We need the key that passes a finger's push from a small drone's shell to the power switch on its circuit board.

Take the top of the switch's plunger as datum. The plunger is 1.6 mm across, moves 0.25 mm and needs 3 N. Above it, the shell has a flat pad, 7.1 mm across, with its underside at 7.5 mm. The shell's outer face is at about 9.6 mm on the axis and slopes down to the rear at about 13 degrees.

The pad is pierced in the form of a power sign. There is a ring slot 0.95 mm wide on a 4.35 mm circle, open over 96 degrees at the front, measured between the centres of its round ends. In its centre is a 1.5 mm hole, from which a 0.95 mm slot runs 3 mm forward.

The key must not fall out or hold the switch down, and must be easy to feel. During assembly it is dropped in from inside, with the shell on its back. Yearly need: 200,000.

The shell's slots already draw the power sign, so the sign itself becomes the key's top. It is 0.1 to 0.13 mm clear of the slots on every side, which also stops the key from turning. Its top is cut at 13 degrees, close to the shell's slope, and stands about 0.5 mm proud. After the 0.25 mm stroke it can still be felt.

A flange 6.6 mm across and 0.8 mm thick cannot pass the pad, so the key is captive. With the stem's foot on the plunger, the flange is 0.35 mm below the pad. Moulding errors of up to 0.35 mm therefore cannot press the switch.

The stem is 6.35 mm long, a cross of two ribs about 0.8 mm thick instead of a solid post, which would sink. It tapers to 2 mm at the foot, a little wider than the plunger.

PP, injection moulded, parting at the top of the flange: the sign lies in one half, flange and stem in the other. Without draft over its height of 2.4 to 3.6 mm, the sign would tend to stick and scuff in its half. Its sides therefore have 0.5 degrees, narrowing toward the top; that takes only 0.03 mm off each side there.

The part in CadQuery (millimetres):

```python
"""Power button.  Drawn with the top of its flange at z = 0; the plunger's top is then at z = -7.15.

The constants for heights (..._Z and FLIGHT_TOP) count from the ground under the drone, where the plunger's top is at 31.2.
"""

import math
import cadquery as cq

WALL = 0.8
DRAFT = 1.0
BUTTON_D = 5.1
BUTTON_RIB = 0.75
BUTTON_GAP_ANGLE = 48
BUTTON_DOT = 1.3
BUTTON_PAD_Z = 38.7
BUTTON_TOP_Z = 41.3
BUTTON_TILT = 13
BUTTON_DRAFT = 0.5  # of the sign's sides
BUTTON_FLOAT = 0.35  # under the shell's pad, so that the key never holds the switch down
FLANGE_Z = BUTTON_PAD_Z - BUTTON_FLOAT
BOARD_T = 0.8
FLIGHT_Z = 28.5
FLIGHT_TOP = FLIGHT_Z + BOARD_T
SWITCH_H = 1.9


def post(at, root_z, tip_z, d, draft=DRAFT):
    """A drafted boss, pin or core pin, d across at its tip."""
    h = abs(tip_z - root_z)
    root_r = d / 2 + h * math.tan(math.radians(draft))
    return cq.Solid.makeCone(root_r, d / 2, h, cq.Vector(*at, root_z), cq.Vector(0, 0, tip_z - root_z))


def rib(length, width, root_z, tip_z, draft=DRAFT):
    """A drafted rib or blade of steel, with these sizes at its tip."""
    grow = 2 * abs(tip_z - root_z) * math.tan(math.radians(draft))
    return (
        cq.Workplane("XY", origin=(0, 0, tip_z))
        .rect(length, width)
        .workplane(offset=root_z - tip_z)
        .rect(length + grow, width + grow)
        .loft(ruled=True)
    )


def power_sign(z):
    """The power sign: an open ring round a dot with a stem."""
    play = -z * math.tan(math.radians(BUTTON_DRAFT))
    r = (BUTTON_D - BUTTON_RIB) / 2
    w = BUTTON_RIB / 2 + play
    plane = cq.Workplane("XY", origin=(0, 0, z))

    a = math.radians(90 - BUTTON_GAP_ANGLE)
    c, s = math.cos(a), math.sin(a)
    outer, inner = r + w, r - w
    end_x, end_y = r * c - w * s, r * s + w * c
    ring = (
        plane.moveTo(outer * c, outer * s)
        .threePointArc((0, -outer), (-outer * c, outer * s))
        .threePointArc((-end_x, end_y), (-inner * c, inner * s))
        .threePointArc((0, -inner), (inner * c, inner * s))
        .threePointArc((end_x, end_y), (outer * c, outer * s))
        .close()
    )

    dot_r = BUTTON_DOT / 2 + play
    y = math.sqrt(dot_r**2 - w**2)
    stem = (
        plane.moveTo(w, y)
        .lineTo(w, r + 0.4)
        .threePointArc((0, r + 0.4 + w), (-w, r + 0.4))
        .lineTo(-w, y)
        .threePointArc((0, -dot_r), (w, y))
        .close()
    )
    return ring.val(), stem.val()


# The sign narrows toward its top, so that it leaves its half of the mould
ring, dot = (cq.Solid.makeLoft([low, high], True) for low, high in zip(power_sign(0), power_sign(4)))
above = (
    cq.Workplane("XY", origin=(0, 0, BUTTON_TOP_Z - FLANGE_Z))
    .transformed(rotate=(BUTTON_TILT, 0, 0))
    .box(10, 10, 5, centered=(True, True, False))
)
sign = cq.Workplane(obj=ring).union(cq.Workplane(obj=dot)).cut(above)

# The stem is a cross of two tapered ribs
foot = FLIGHT_TOP + SWITCH_H - FLANGE_Z
stem = (
    rib(6, WALL, -WALL, foot, 0.6)
    .union(rib(WALL, 6, -WALL, foot, 0.6))
    .intersect(cq.Workplane(obj=cq.Solid.makeCone(1, BUTTON_D / 2, -WALL - foot, cq.Vector(0, 0, foot))))
)

button = cq.Workplane(obj=post((0, 0), 0, -WALL, BUTTON_D + 1.5)).union(sign).union(stem)

result = button
```
